This part joins a robot joint's reducer to the next link; 3,000 a year. Datum: the joint face, z into the joint.

- Next link: spigot Ø104, 9 long, with 16 radial M3 countersunk screws at z 5.2, the first at 11.25°, and a Ø2 dowel at 0° on radius 54.4, standing 3 out.
- Cover band: seat Ø113.6, z 1.1 to 9.3, beside a Ø116 edge.
- Reducer: face at z 15.5, bore Ø65, twelve M4 threads on radius 38.5. Its grease must stay in.
- Motor bearing: Ø47 × 9 from z 14.5, pushed by a 1 mm wave washer; it must slide.
- Cable tube: Ø21.05, pressed in from z 2 to 13.5.
- Housing: bore Ø110 from z 12.6; a rubber lip rubs at Ø109, z 10.5.

Load: 181 Nm of torque, plus the arm's tilt of about 160 Nm, which goes round as the joint turns.

Nearly every surface here is a seat about one axis, so the flange is turned from 6061-T6, then milled and drilled. It is hard anodised, since a rubber lip would wear a groove into bare aluminium.

The socket is 9.5 mm deep, so the next link rests on the joint face and not on the floor. Between floor and reducer stands a plate 6 mm thick. The tilt bends it once each turn, so the socket's corner has a 1 mm radius instead of a sharp edge. Twelve M4 screws go through the plate from the socket. At 181 Nm each sees 181 / 0.0385 / 12 = 390 N across it, which their clamping carries by friction.

On the reducer side, a pilot 3 mm high centres the flange, and an O-ring groove round it keeps the grease in. The bearing's pocket is 0.01 mm over Ø47, so the wave washer can push the bearing along. A hub of Ø29 gives the cable tube its full press length.

The part in CadQuery (millimetres):

```python
"""Large output flange, drawn in the joint's frame: the joint face lies at z = -70. Socket for the next link, hard track for the lip seal, pilot for the reducer, and seats for the cable tube and for the front bearing, which slides on its wave washer."""

import math
import cadquery as cq

# skin
seam_r, out = 58, -70
# spigot and socket between two links
spigot_r, seam_screws = 52, 16
# strain wave reducer, size 25
reducer_r, pilot_r, screw = 55, 32.5, 4
flange_screw_r = 38.5
flange, flange_ring_r, bearing, washer = 6, 34.25, (30, 47, 9), 1
# motor and shafts
tube_r = 11

fit = 0.02
bearing_fit = 0.005  # on the radius: the rear bearing sits so tight (K7), the front one so loose (H7)
lead_in = 0.5
lip = 1.1  # the bright edge of a socket
band, band_thickness = 8.2, 1.2
spigot = 9
seam_screw = 3
floor_r = 1  # the corner of an output flange's socket
seam_z = lip + band / 2  # the seam screws, from the joint face
rim_gap = 0.5  # round the output flange, inside the housing
pin_d, pin_length, pin_seat = 2, 6, 3  # the dowels that clock each seam and the camera
seam_pin_play = 0.1  # a seam's dowel leaves the centring to the spigot
flange_screws = 12
ring_groove = 2
ring_depth = 1.2
CLEARANCE = {2: 2.4, 3: 3.4, 4: 4.5, 5: 5.5, 10: 11}

band_r = seam_r - band_thickness
pin_r = spigot_r + 2.4
floor = out + spigot + 0.5  # the socket's floor
output = floor + flange  # the reducer's output face
pocket = floor + flange - 2  # the floor of the front bearing's pocket
front_bearing = pocket + washer
hub_end = out + 2  # where the cable tube ends in the flange
tube_hub_r = tube_r + 3.5
tube_seat = tube_r - 0.5
pilot = pilot_r - fit

seat, rim, top = bearing[1] / 2 + bearing_fit, reducer_r - rim_gap, front_bearing + bearing[2]

# A half section, revolved about z
result = (
    cq.Workplane("XZ")
    .moveTo(tube_seat, hub_end)
    .lineTo(tube_hub_r - lead_in, hub_end)
    .lineTo(tube_hub_r, hub_end + lead_in)
    .lineTo(tube_hub_r, floor)
    .lineTo(spigot_r - floor_r, floor)
    .tangentArcPoint((spigot_r, floor - floor_r), relative=False)
    .lineTo(spigot_r, out + lead_in)
    .lineTo(spigot_r + lead_in, out)
    .lineTo(seam_r - 0.2, out)
    .lineTo(seam_r, out + 0.2)
    .lineTo(seam_r, out + lip)
    .lineTo(band_r, out + lip)
    .lineTo(band_r, out + lip + band)
    .lineTo(rim, out + lip + band)
    .lineTo(rim, output - 0.8)
    .lineTo(rim - 0.8, output)
    .lineTo(pilot, output)
    .lineTo(pilot, output + 3 - lead_in)
    .lineTo(pilot - lead_in, output + 3)
    .lineTo(seat + 3, output + 3)
    .lineTo(seat + 3, top - lead_in)
    .lineTo(seat + 3 - lead_in, top)
    .lineTo(seat + lead_in, top)
    .lineTo(seat, top - lead_in)
    .lineTo(seat, pocket)
    .lineTo(tube_seat + 0.3, pocket)
    .lineTo(tube_seat, pocket - 0.3)
    .close()
    .revolve(360, (0, 0, 0), (0, 1, 0))
)

# Ring groove and flange screws, from the output face
output_face = cq.Workplane("XY", origin=(0, 0, output))
result = (
    result.copyWorkplane(output_face)
    .circle(flange_ring_r + ring_groove / 2)
    .circle(flange_ring_r - ring_groove / 2)
    .cutBlind(-ring_depth)
    .copyWorkplane(output_face)
    .polarArray(flange_screw_r, 180 / flange_screws, 360, flange_screws)
    .hole(CLEARANCE[screw], flange)
)

# Radial clearance holes for ISO 10642 screws, sunk from just outside the band
for k in range(seam_screws):
    angle = math.radians((k + 0.5) * 360 / seam_screws)
    x, y = math.cos(angle), math.sin(angle)
    r = band_r + 0.05
    place = cq.Plane(origin=(r * x, r * y, out + seam_z), xDir=(0, 0, 1), normal=(x, y, 0))
    result = result.copyWorkplane(cq.Workplane(place)).cskHole(
        CLEARANCE[seam_screw], 2 * (1.12 * seam_screw + 0.05), 90, depth=r - spigot_r + 1
    )

# The dowel stands in the joint face beside the spigot
result = (
    result.copyWorkplane(cq.Workplane("XY", origin=(pin_r, 0, out)))
    .circle((pin_d + seam_pin_play) / 2)
    .cutBlind(pin_length - pin_seat + 0.5)
)
```
